We need the floor of a pool robot's flooded hull, 30,000 a year; measured from the robot's middle at pool-floor level (x forward, y left, z up), it closes the chassis, a box of 236 x 326 mm whose 3.7 mm walls thin to 3.4 mm at their foot at z = 19, and meets four lugs at (±64, ±151), z = 56, drilled for 4.2 mm screws from above. The end walls' inner edges are rounded by 0.8 mm at the foot, and the stub of a moulding gate is left under the foot at (116.3, 20). Two filter cartridges stand at z = 36 over inlets of 22 x 132 mm at (83, 55) and (-83, -55); a soft brush 65.6 mm across, in two halves whose blades start 4 mm either side of y = 0 on a 28 mm core, turns about z = 31.3 on 14 mm journals at y = ±135 to ±163, with half bearings below them held by 3.5 mm screws at (±28, ±143); and 68 mm rubber drain discs with 5 mm studs sit at (81, -83) and (-81, 83). Suction of 8 kPa pulls each end wall inward with about 250 N at its foot, and trapped air would float the robot.

One piece has to be floor, brush housing, inlet and valve seat, so I mould it in ABS, with a 3 mm floor at z = 16 and 2.6 mm walls on what rises from it. A trough over the brush, its roof at z = 65.5, clears the blades by 1.4 mm. Each half of that roof has a 5 mm hole, or the trough would hold air. The trough's ends form the upper half bearings, bored 14.46 mm for the 14 mm journals.

Two chimneys rise to z = 36 and carry the cartridges; a 45-degree bevel of 3 mm leads debris in. A rib under each cartridge's other end keeps it level. Four posts reach the lugs at z = 56.

Against the suction, three lugs stand 0.4 mm behind each end wall's foot, each 24 mm long and 5 mm high. They have 0.8 mm root radii, as the wall's push bends them there. Each drain is four windows round a stud hole, in a seat 0.8 mm deep.

CAD program (CadQuery, mm):

```python
"""Bottom plate."""

import math
import cadquery as cq

DRAFT, WALL_DRAFT = 0.6, 0.52  # on ribs, bosses and bores; on long walls
ROOT = 0.8  # radius at the roots of ribs, bosses and teeth
PILOT = {3.5: 2.8, 4.2: 3.3}  # cored holes for thread-forming screws
BOSS = {3.5: 7, 4.2: 8.4}
PITCH = 10.5
TRACK_WEB = 4
LUG_H = 6.5
WHEEL_TEETH = 28
WHEEL_R = WHEEL_TEETH * PITCH / (2 * math.pi)
TREAD = TRACK_WEB / 2 + LUG_H
WHEEL_Z = WHEEL_R + TREAD
MODULE = 1.5
RING_TEETH = 49
PINION_TEETH = 17
BRUSH_Z = WHEEL_Z - MODULE * (RING_TEETH - PINION_TEETH) / 2
CORE_D = 28
JOURNAL_BORE = 14.46
CAP_IN = 135
CAP_R = 19
CAP_SCREW = (28, 143)
PLATE_Z, PLATE_T = 16, 3
END_X, SIDE_Y, CHASSIS_WALL = 118, 163, 3.7
LUG_Z = 56
PLATE_SCREW = (64, 151)
CHASSIS_GATE, GATE_ROOM = (END_X - 1.7, 20), (6, 0.7)  # on the chassis' foot; width and depth of the plate's recess for what is left of it, either way round
STOP_PLAY, STOP_LEAD = 0.4, 1.2  # suction draws each end wall's foot onto three lugs: their play and lead-in
FOOT_LUG, FOOT_LUG_PITCH = (2.4, 24, 5), 80  # thickness, length and height of a lug
TROUGH_X, TROUGH_Y, TROUGH_TOP = 38, 150, 65.5
TROUGH_VENT_D = 5  # a hole in the roof of each half of the trough lets its air out
INLET_X, INLET_Y, INLET_L, INLET_W, INLET_TOP, INLET_BEVEL = 83, 55, 132, 22, 36, 3
DRAIN_X, DRAIN_Y, DRAIN_D, DRAIN_SEAT = 81, -83, 68, 0.8
CART_X = 20
CART_Y = 141


def tan(degrees):
    return math.tan(math.radians(degrees))


def quad(x, y):
    """Four places, mirrored about both axes."""
    return [(sx * x, sy * y) for sx in (1, -1) for sy in (1, -1)]


def level(z):
    return cq.Workplane("XY", origin=(0, 0, z))


def boss(z, points, d, height, draft=DRAFT):
    """Round posts of diameter d at their foot, which narrow by their draft; a negative height points down."""
    tip = d / 2 - abs(height) * tan(draft)
    post = cq.Solid.makeCone(d / 2, tip, abs(height), cq.Vector(0, 0, 0), cq.Vector(0, 0, height))
    return level(z).pushPoints(points).eachpoint(lambda place: post.moved(place))


def block(z, length, width, height, r=0, draft=DRAFT, points=((0, 0),)):
    """Drafted blocks, ribs or pockets on a foot of length x width with corners of radius r."""
    foot = cq.Sketch().rect(length, width)
    if r:
        foot = foot.vertices().fillet(r)
    solid = cq.Workplane("XY").placeSketch(foot).extrude(height, taper=draft).val()
    return level(z).pushPoints(points).eachpoint(lambda place: solid.moved(place))


def inside_edges(body):
    """The edges at which two faces of a solid meet in a sharp inside corner."""
    solid = body.val()

    def is_inside(edge):
        middle = edge.positionAt(0.5)
        normals = [face.normalAt(middle) for face in edge.ancestors(solid, "Face").Faces()]
        if len(normals) < 2:
            return False
        a, b = normals[:2]
        # a small step along one face's normal and against the other's stays in the material only at an inside corner
        return a.cross(b).Length > 0.5 and solid.isInside(middle + (a - b) * 0.01)

    return body.edges().filter(is_inside)


def stop_x(z):
    """Where a lug stands behind an end wall of the chassis, at a height."""
    return END_X - CHASSIS_WALL + abs(z - LUG_Z) * tan(WALL_DRAFT) - STOP_PLAY


def plate_hollow(grow=0.0):
    """The brush's trough in the underside, with a shelf and a half bearing at each end."""
    foot = PLATE_Z - 1
    shelf = BRUSH_Z + grow - foot
    return (
        block(foot, 2 * (TROUGH_X + grow), 2 * (CAP_IN + grow), TROUGH_TOP + grow - foot, draft=1.5)
        .faces(">Z")
        .edges()
        .fillet(PLATE_T / 2 + grow)
        .union(block(foot, 2 * (TROUGH_X + grow), 2 * (TROUGH_Y + grow), shelf, draft=1.5))
        .union(block(foot, 2 * (CAP_R + 1.6 + grow), 2 * SIDE_Y + 40, shelf, draft=3.5))
        .union(cq.Workplane("XZ", origin=(0, 0, BRUSH_Z)).cylinder(2 * SIDE_Y + 36, JOURNAL_BORE / 2 + grow))
    )


def drain_holes():
    """Four windows round a drain disc's stud."""
    windows = (
        cq.Sketch()
        .circle(DRAIN_D / 2 - 6)
        .circle(8, mode="s")
        .rect(DRAIN_D, 5, angle=45, mode="s")
        .rect(DRAIN_D, 5, angle=135, mode="s")
        .circle(2.5)
    )
    return level(PLATE_Z).placeSketch(windows).extrude(PLATE_T)


def foot_lugs():
    """Three lugs behind the foot of each end wall"""
    top = PLATE_Z + PLATE_T
    x = stop_x(top) - FOOT_LUG[0] / 2
    lug = block(0, *FOOT_LUG).faces(">Z").edges(">X").chamfer(STOP_LEAD).val()
    lugs = (
        level(top)
        .pushPoints([(x, y) for y in (-FOOT_LUG_PITCH, 0, FOOT_LUG_PITCH)])
        .eachpoint(lambda place: lug.moved(place))
    )
    return lugs.add(lugs.rotate((0, 0, 0), (0, 0, 1), 180))


def make_bottom_plate():
    """Cream floor with the brush's trough, two inlet chimneys and two drains on opposite diagonals."""
    top, wall = PLATE_Z + PLATE_T, 2.6
    inlets, drains = [(INLET_X, INLET_Y), (-INLET_X, -INLET_Y)], [(DRAIN_X, DRAIN_Y), (-DRAIN_X, -DRAIN_Y)]

    plate = level(PLATE_Z).box(2 * END_X, 2 * SIDE_Y, PLATE_T, centered=(True, True, False)).edges("|Z").fillet(2)
    trough = plate_hollow(wall).intersect(block(PLATE_Z, 2 * END_X, 2 * (SIDE_Y - CHASSIS_WALL - 0.4), 60))
    plate = plate.union(trough)
    plate = plate.union(
        block(top, INLET_W + 2 * wall + 0.4, INLET_L + 2 * wall + 0.4, INLET_TOP - top, r=3, points=inlets)
    )
    # posts for the chassis, and a rib under each cartridge's free end
    plate = plate.union(boss(top, quad(*PLATE_SCREW), BOSS[4.2] + 0.8, LUG_Z - top))
    plate = plate.union(
        block(top, 2 * CART_X, 2.2, INLET_TOP - top, points=[(INLET_X, -CART_Y + 8), (-INLET_X, CART_Y - 8)])
    )
    plate = plate.union(boss(BRUSH_Z + wall, quad(*CAP_SCREW), BOSS[3.5], 12))
    plate = plate.cut(plate_hollow())

    # a rib across the middle of the trough
    rib = (
        cq.Workplane(cq.Plane((0, 0, TROUGH_TOP + 1), (1, 0, 0), (0, 0, -1)))
        .rect(2 * TROUGH_X + 1, 2.6)
        .extrude(TROUGH_TOP - BRUSH_Z, taper=DRAFT)
        .cut(cq.Workplane("XZ", origin=(0, 0, BRUSH_Z)).cylinder(6, CORE_D / 2 + 2))
        .intersect(plate_hollow(wall / 2))
    )
    plate = plate.union(rib).union(foot_lugs())
    plate = inside_edges(plate).fillet(ROOT)

    plate = plate.cut(block(PLATE_Z, INLET_W + 0.4, INLET_L + 0.4, INLET_TOP - PLATE_Z, r=1, points=inlets))
    plate = plate.cut(
        block(
            PLATE_Z,
            INLET_W + 2 * INLET_BEVEL,
            INLET_L + 2 * INLET_BEVEL,
            INLET_BEVEL,
            r=INLET_BEVEL + 0.6,
            draft=45,
            points=inlets,
        )
    )
    plate = plate.cut(boss(PLATE_Z, drains, DRAIN_D + 4, DRAIN_SEAT, 60))
    gates = [(s * CHASSIS_GATE[0], s * CHASSIS_GATE[1]) for s in (1, -1)]
    plate = plate.cut(boss(top, gates, GATE_ROOM[0], -GATE_ROOM[1], 30))
    windows = drain_holes()
    for x, y in drains:
        plate = plate.cut(windows.translate((x, y, 0)))
    plate = plate.cut(boss(TROUGH_TOP, [(0, -CAP_IN / 2), (0, CAP_IN / 2)], TROUGH_VENT_D, wall, -DRAFT))
    plate = plate.cut(level(LUG_Z).pushPoints(quad(*PLATE_SCREW)).circle(PILOT[4.2] / 2).extrude(top - LUG_Z + 1))
    plate = plate.cut(level(BRUSH_Z).pushPoints(quad(*CAP_SCREW)).circle(PILOT[3.5] / 2).extrude(12.5))
    return plate


result = make_bottom_plate()
```
